Above each of a robot's two lifting columns, a rope sheave hangs in a rocker, and this part carries the rocker from a plate overhead. Take heights down from that plate, and distances from the sheave's axis, which is 27 mm down. The rocker pivots on an M6 shoulder screw with 11 mm of thread, 33 mm to the column's side and 10 mm down. The sheave's own screw reaches 1.2 mm into this part. A slack-rope switch needs M3 screws 60.6 mm out, 23 mm down, and 38.4 mm out, 33.3 mm down, on the other side. A top sensor needs one 26 mm to the column's side, 49 mm down. The tubes must stop 54 mm down. The pivot takes 250 N, or 1.5 kN if the winch pulls against that stop. 200 a year.

The pivot's 1.5 kN and the stop for the tubes call for a stout flat piece, so this is a 12 mm plate of 6061, milled to outline. The thickness gives the pivot screw's 11 mm of thread its full grip, and leaves 4 mm either side of the M4 threads in the top edge.

Those two threads sit 43 mm to the column's side and 14 mm to the other, clear of the pivot hole. The nearer one takes most of the load.

The lower edge is a straight 54 mm down, where the rising tubes meet it. From there the plate runs out in an arm for the switch. A 28 mm hole clears the end of the sheave's screw as the rocker swings. Every cross hole goes right through, so the same bracket serves both columns.

The model, in CadQuery:

```python
"""Sheave bracket. Drawn upright, under the support plate, whose underside is y = -58; x = 0 is the sheave's axis, and the column lies toward -x. It carries a rocker and its switch, and its lower edge is the tubes' top stop."""

import cadquery as cq

PITCH = {3: 0.5, 4: 0.7, 5: 0.8, 6: 1, 8: 1.25, 10: 1.5}  # ISO 261 coarse
COLUMN_TOP = -112
SUPPORT_Z = -58
SHEAVE_Z = -85
BRACKET_T = 12
TOP_SENSOR = (-26, COLUMN_TOP + 5)
ROCKER_PIVOT = (-33, -68)
ROCKER_NOSE = (36, -72)
V3_HOLES = [(-11.1, 5.15), (11.1, -5.15)]
V3_HINGE = (-11.5, 8.2)
V3_LEVER = (25, 3.6)
V3_ROLLER = 4.8


def outline(corners, thickness):
    """A plate with corners of (x, y, corner radius)."""
    plate = cq.Workplane("XY").polyline([c[:2] for c in corners]).close().extrude(thickness)
    for x, y, r in corners:
        plate = plate.edges(cq.selectors.NearestToPointSelector((x, y, thickness / 2))).fillet(r)
    return plate


def tap(plane, places, d, depth):
    """A blind thread, drilled three pitches deeper."""
    thread = plane.pushPoints(places).circle(d / 2).extrude(depth)
    core = plane.pushPoints(places).circle((d - PITCH[d]) / 2).extrude(depth + 3 * PITCH[d])
    return thread.union(core)


BRACKET_HOLES = (-43, 14)
SLACK_SWITCH = (ROCKER_NOSE[0] + V3_HINGE[0] + V3_LEVER[0], ROCKER_NOSE[1] - V3_ROLLER / 2 - V3_HINGE[1] - V3_LEVER[1])
SLACK_SCREWS = [(SLACK_SWITCH[0] - x, SLACK_SWITCH[1] + y) for x, y in V3_HOLES]

result = (
    outline([(-50, SUPPORT_Z, 2), (-50, -74, 6), (-31, COLUMN_TOP, 3), (16, COLUMN_TOP, 3), (30, -97, 8), (66, -97, 6), (66, -76, 4), (24, SUPPORT_Z, 2)], BRACKET_T)
    .faces(">Z")
    .workplane(origin=(0, 0, BRACKET_T))
    .pushPoints([(0, SHEAVE_Z)])
    .hole(28)
    .pushPoints([ROCKER_PIVOT])
    .hole(6)
    .pushPoints([TOP_SENSOR, *SLACK_SCREWS])
    .hole(3)
    .cut(tap(cq.Workplane("XZ", origin=(0, SUPPORT_Z, 0)), [(x, BRACKET_T / 2) for x in BRACKET_HOLES], 4, 9))
)
```
